We need the sheet from which a servomotor's rotor core is stacked: 640,000 a year, eighty to a core 40 mm long.

From the axis outward, the core sits on a 22 h6 shaft with one keyway, 4 mm wide and 1.4 mm deep. It carries two rows of eight magnets, 14.4 mm wide, 20 mm long and 3.5 mm thick in the middle, with flat undersides. Their crowns must end at 22.1 mm radius. They are glued, and need to be placed without a jig.

The stator has twelve teeth, so each row cogs every 15°. The two rows must stand half of that apart, and I don't want two kinds of sheet. The field under the magnets alternates at 200 Hz relative to the stator. Peak torque is 8 N m, and the core must stay tight when hot.

Half the cogging period is 7.5°. I set the key tab 3.75° off the middle of a pole, so a pack that is turned over moves its magnets by 7.5° on the same keyway. One sheet then serves both rows.

It is stamped from 0.5 mm M400-50A in a progressive die, and its varnish bonds the sheets into packs. The outline has eight flats, 18.6 mm from the axis, which puts a 3.5 mm magnet's crown at 22.1 mm. Ribs 0.8 mm high stand 14.6 mm apart beside each flat and place the magnets with 0.1 mm of play on each side.

The bore is 21.96 mm, a press fit on the shaft. The tab is 3.9 mm wide and stops 0.2 mm above the keyway's floor, so it clocks the pack without lifting it off centre. Four 2.5 mm holes at 14.5 mm radius pilot the strip.

The model, in CadQuery:

```python
"""Rotor lamination. Eight flats with ribs that place the magnets, and a tab that keys it to the shaft. The tab stands half the skew off a pole, so a pack that is turned over steps its row."""

import math
import cadquery as cq

SHEET = 0.5
TEETH = 12
POLES = 8
CORE_FLAT = 18.6
MAGNET_W = 14.4
SKEW = 180 / math.lcm(POLES, TEETH)  # the rows of magnets are stepped by half a cogging period; with their crowns, cogging is 1% of the rated torque
MAGNET_RIB_H = 0.8
MAGNET_PLAY = 0.1
PACK_D = 22
PACK_FIT = 0.04
PACK_KEY_B, PACK_KEY_DEPTH, PACK_HOLE, PACK_HOLE_R = 4, 1.4, 2.5, 14.5


def polar(radius, degrees):
    return radius * math.cos(math.radians(degrees)), radius * math.sin(math.radians(degrees))


PACK_HOLES = [polar(PACK_HOLE_R, 45 + 90 * k) for k in range(4)]


def turned(points, degrees):
    c, s = polar(1, degrees)
    return [(c * x - s * y, s * x + c * y) for x, y in points]


MAGNET_BED = MAGNET_W / 2 + MAGNET_PLAY
POLE_EDGE = [(CORE_FLAT + MAGNET_RIB_H, -MAGNET_BED), (CORE_FLAT, -MAGNET_BED), (CORE_FLAT, MAGNET_BED), (CORE_FLAT + MAGNET_RIB_H, MAGNET_BED)]
POLE_ANGLES = [k * 360 / POLES + SKEW / 2 for k in range(POLES)]
CORE_OUTLINE = [point for angle in POLE_ANGLES for point in turned(POLE_EDGE, angle)]
CORE_BORE, TAB_B, TAB_TIP = PACK_D - PACK_FIT, PACK_KEY_B - 0.1, PACK_D / 2 - PACK_KEY_DEPTH + 0.2

tab = cq.Workplane("XY", origin=(0, TAB_TIP, 0)).box(TAB_B, 2, SHEET, centered=(True, False, False))

lamination = (
    cq.Workplane("XY")
    .polyline(CORE_OUTLINE)
    .close()
    .moveTo(0, 0)
    .circle(CORE_BORE / 2)
    .pushPoints(PACK_HOLES)
    .circle(PACK_HOLE / 2)
    .extrude(SHEET)
    .union(tab)
)

result = lamination
```
